The plate at the front of each thruster's motor ties magnet ring, propeller and shaft together. Datum: its front face, on the axis; distances go rearward.

- Shaft: seat 4.02 across, shoulder at 7.7. A clip, 7 across, lies on the front face.
- Magnet ring: 42 outside, 39.2 inside, begins at 2.5. It delivers up to 0.85 N m.
- Propeller: sits on the front face, held by two M3 screws, opposite each other on a 13.5 radius, that reach 6.4 deep. Its hub is bored 42.3. It pulls forward with 44 N.
- Fixed parts: a bushing flange 15 across begins at 8.0, the windings at 10.

The motor runs flooded with sea water at 3,500 rpm, and water must get through the plate. Ring and shaft must run true to each other. Two per scooter make 40,000 a year.

Running true decides the process: bore and magnet seat are turned in one chucking, from aluminium 6061-T6, and the plate is anodised against sea water.

The ring is bonded on a 39.14 spigot behind a 42 mm flange 2.5 thick. The torque stays out of the shaft. The bond takes 850 / (19.6 × 308 mm²) = 0.14 MPa, and each propeller screw 850 / 27 = 31 N. The screws have 5.5 of thread, the full thickness there.

A hub 10 across carries the 4 mm bore back to the shaft's shoulder, 7.7 in all, for a long press fit. The propeller's 44 N pull the plate forward against the clip, so the fit alone does not hold it. The hub ends 0.3 short of the bushing's flange.

Four 6 mm holes between the screws let water through to the windings.

The part in CadQuery (millimetres):

```python
"""Rotor plate: y runs rearward along the axis, and the front face lies at y = -8."""

import math
import cadquery as cq

SCREW_D = 3
HUB_Y = -8
PROP_SCREW_R = 13.5
PROP_SCREWS = (90, 270)
DRAINS = (45, 135, 225, 315)
DRAIN_D = 6
SHAFT_SEAT_D = 4
SHAFT_STEP = -0.3
LEAD_IN = 0.3
ROTOR_D = 42
ROTOR_IN = 39.2
PLATE = [(ROTOR_D / 2 - 0.5, HUB_Y), (ROTOR_D / 2, HUB_Y + 0.5), (ROTOR_D / 2, HUB_Y + 2.5), (ROTOR_IN / 2 - 0.03, HUB_Y + 2.5),
         (ROTOR_IN / 2 - 0.03, HUB_Y + 5), (ROTOR_IN / 2 - 0.5, HUB_Y + 5.5), (5, HUB_Y + 5.5), (5, SHAFT_STEP)]


def polar(r, angle, x=0, z=0):
    return x + r * math.cos(math.radians(angle)), z + r * math.sin(math.radians(angle))


def bolt_circle(r, angles):
    """Places round the thruster's axis, for holes that run along it."""
    return [polar(r, angle) for angle in angles]


def chamfered_bore(d, rear, front):
    return [(d / 2 + LEAD_IN, rear), (d / 2, rear - LEAD_IN), (d / 2, front + LEAD_IN), (d / 2 + LEAD_IN, front)]


plate = (
    cq.Workplane("XY")
    .polyline(PLATE + chamfered_bore(SHAFT_SEAT_D, SHAFT_STEP, HUB_Y))
    .close()
    .revolve(360, (0, 0, 0), (0, 1, 0))
    .copyWorkplane(cq.Workplane("XZ", origin=(0, HUB_Y, 0)))
    .pushPoints(bolt_circle(PROP_SCREW_R, PROP_SCREWS))
    .hole(SCREW_D)
    .pushPoints(bolt_circle(PROP_SCREW_R, DRAINS))
    .hole(DRAIN_D)
)

result = plate
```
